Each valve module uses two of these pins, so 6,000 a year, in drinking water. Distances are from the pin's middle. In one place it is the flap's hinge: it passes a slot 5.2 mm wide in a tongue 26 mm wide, and rests in 5.1 mm bores from 33.8 to 43.2 mm out on each side. In the other it carries a spring arm with a 5.0 mm bore and two sleeves with 5.2 mm bores, and rests in 5.1 mm bores from 36.8 to 43.2 mm out. There 212 N comes on the middle, and up to 100 N beside each support. The pin must stay in its bores but come out for repair. The whole module passes a 198 mm thread, whose axis lies 84 mm from the pin's, so the ends may reach 48 mm out.

The spring arm's place is the harder one: 212 N in the middle of a 73.6 mm span gives 3.9 N m, and 330 MPa in a 4.95 mm pin. Annealed stainless would bend, so the pin is hard-drawn 301 wire, which needs no hardening afterwards.

It starts as 5 mm wire and is ground to 4.95 mm. That leaves 0.05 mm in the arm's bore, which keeps the arm square, and 0.15 mm in the supports.

A groove near each end takes a DIN 7993 snap ring of 0.8 mm wire. The ring sits just outside the support and comes off for repair. The grooves lie 44.1 mm from the middle, beyond the supports, so they don't weaken the part that bends. The length is 91 mm, so the ends reach 45.5 mm and pass the thread. Chamfers of 0.3 mm lead the pin through its bores. One pin serves both places, which saves a set-up and a spare part.

The part in FreeCAD (millimetres):

```python
"""Pin."""

import FreeCAD as App
import Part
from FreeCAD import Vector

PIN_HOLE = 5
PIN_L = 91  # a little short, so that its ends pass the body's thread
PLAY, BREAK = 0.1, 0.3
PIN_D = PIN_HOLE - PLAY / 2
CLIP_WIRE = 0.8
CLIP_R = 0.5
CLIP_END = 1.4


def clip_at(length):
    return length / 2 - CLIP_END


hole = PIN_HOLE
diameter = PIN_D
length = PIN_L

pin = Part.makeCylinder(diameter / 2, length, Vector(0, 0, -length / 2))
pin = pin.makeChamfer(BREAK, [e for e in pin.Edges if isinstance(e.Curve, Part.Circle)])

groove_r = (hole - CLIP_WIRE) / 2 + CLIP_R
grooves = [
    Part.makeTorus(groove_r, CLIP_R, Vector(0, 0, z))
    for z in (clip_at(length), -clip_at(length))
]

result = pin.cut(grooves)
Part.show(result)
```
